- Keeps hands out of the chain between a conveyor and the motor hung below it.
- Datum: the plane of the conveyor's outer side, its underside, and the middle of the motor's bracket.
- Behind the chain: the bracket's web, which stands askew. One end lies 95 mm before the middle and 105 inward, the other 97 past it and 57 inward. It reaches 215 down, where its foot closes the bottom to 12.5 from the plane.
- Fixing: two M6 threads, 75 either side of the middle and 194 down, in faces 1.5 inward of the plane. They are in the upturned ends of two straps 30 wide, which run inward under the foot, 215 to 220 down.
- Only screw heads may stand out past the plane, since people walk by.
- No gap wider than 4 at the top and sides. It comes off for chain service.
- 160 a year.

The bracket's web already closes the back, so the guard is drawn as a front, two sides and a lip below. That is one laser-cut blank with three folds.

Its seats lie 1.5 mm behind the conveyor's plane, so 1.5 mm DC01 ends flush with it. The folded sides stiffen a sheet this thin.

The front is 200 wide, just outside the web's ends. Because the web stands askew, the sides differ: one reaches 105 inward and the other 57, so each meets its own end of the web. The gaps there are about 3.4 and 1.5 mm.

It hangs from 1 mm under the conveyor to 220 down, which covers the bracket's whole height. Two screws near the lower edge hold it, through 6.6 mm holes. With them out, the guard pulls straight off toward the fitter and the chain lies open.

The lip keeps fingers out from below. Without it a slot would stay open between the front and the bracket's foot, 11 mm wide and 120 long from strap to strap, and the chain runs about 80 mm from there, where ISO 13857 asks for 100. The lip is 116 wide, in the middle of the front's lower edge, and reaches 16 inward of the plane. It lies 3.5 mm below the foot, clears each strap by 2, and pulls straight off with the rest. A cut 2 wide and 4 high at each end lets it fold without tearing the front.

Outside each strap a hole of 8.5 by 11 mm stays open. The nearer one is about 90 mm from the chain, where ISO 13857 asks for 80 even of a long slot that wide.

The model, in FreeCAD:

```python
"""Chain guard, placed as on the conveyor: X outward and Y along from the conveyor's middle, Z up from the floor.
The brief's datum is x = NEAR_X (the outer side's plane), z = SIDE_LOW (its underside) and y = GUARD_MID (the bracket's middle)."""

import math
import FreeCAD as App
import Part
from FreeCAD import Vector

CLEAR = {3: 3.4, 4: 4.5, 5: 5.5, 6: 6.6, 8: 9.0, 10: 11.0, 12: 13.5, 16: 17.5}
SIDE_T = 3
SIDE_LOW = 530
NEAR_X = 320
LINK = 9.525
ROLLER_SPAN, TRACK_GAP = 8 * LINK, 19
SKEW = math.atan2(TRACK_GAP, ROLLER_SPAN)
MOTOR_FACE = -90
BRACKET_SPAN = (-60, 138)
GUARD_MID, CHAIN_GUARD_W, GUARD_T, GUARD_LOW, GUARD_SCREW_Z = 262, 200, 1.5, 310, 336
GUARD_LIP, LIP_RELIEF = (116, 16), (2, 4)  # the lip under the bracket's foot: wide, reach from the plane; the cut at each end of its bend: wide, high
STAYS = (GUARD_MID - 75, GUARD_MID + 75)


def folded(points, t):
    """The section of a sheet whose outside runs anticlockwise through points, with square bends of inside radius t."""
    pts = [Vector(x, y, 0) for x, y in points]
    ins = [Vector(a.y - b.y, b.x - a.x, 0).normalize() for a, b in zip(pts, pts[1:])]
    sides = []
    for depth in (0, t):
        side = []
        start = pts[0] + ins[0] * depth
        radius = 2 * t - depth
        for p, a, b in zip(pts[1:-1], ins, ins[1:]):
            centre = p + (a + b) * (2 * t)
            first, last = centre - a * radius, centre - b * radius
            middle = centre - (a + b).normalize() * radius
            side.append(Part.LineSegment(start, first).toShape())
            side.append(Part.Arc(first, middle, last).toShape())
            start = last
        side.append(Part.LineSegment(start, pts[-1] + ins[-1] * depth).toShape())
        sides.append(side)
    outer, inner = sides
    near_end = Part.LineSegment(pts[0] + ins[0] * t, pts[0]).toShape()
    far_end = Part.LineSegment(pts[-1], pts[-1] + ins[-1] * t).toShape()
    return Part.Face(Part.Wire(outer + [far_end] + inner[::-1] + [near_end]))


WEB_FACE = NEAR_X - SIDE_T


def by_drive(across, along):
    """The x of a place beside the motor's axis."""
    return WEB_FACE + along * math.cos(SKEW) + across * math.sin(SKEW)


GUARD_SCREWS = [(y, GUARD_SCREW_Z) for y in STAYS]

(left, right), half = (by_drive(across, MOTOR_FACE) for across in BRACKET_SPAN), CHAIN_GUARD_W / 2
section = folded([(left, GUARD_MID - half), (NEAR_X, GUARD_MID - half), (NEAR_X, GUARD_MID + half), (right, GUARD_MID + half)], GUARD_T)
section.translate(Vector(0, 0, GUARD_LOW))
part = section.extrude(Vector(0, 0, SIDE_LOW - GUARD_LOW - 1))

(wide, reach), (gap, high) = GUARD_LIP, LIP_RELIEF
# makes room for the lip's bend and its relief
room = Part.makeBox(4 * GUARD_T, wide + 2 * gap, high, Vector(NEAR_X - 2 * GUARD_T, GUARD_MID - wide / 2 - gap, GUARD_LOW))
part = part.cut(room)

lip = folded([(NEAR_X - reach, GUARD_LOW), (NEAR_X, GUARD_LOW), (NEAR_X, GUARD_LOW + high)], GUARD_T).extrude(Vector(0, 0, wide))
lip.Placement = App.Placement(Vector(0, GUARD_MID + wide / 2, 0), App.Rotation(Vector(1, 0, 0), 90))
part = part.fuse(lip).removeSplitter()

for y, z in GUARD_SCREWS:
    part = part.cut(Part.makeCylinder(CLEAR[6] / 2, 3 * GUARD_T, Vector(NEAR_X - 2 * GUARD_T, y, z), Vector(1, 0, 0)))

result = part
Part.show(result)
```
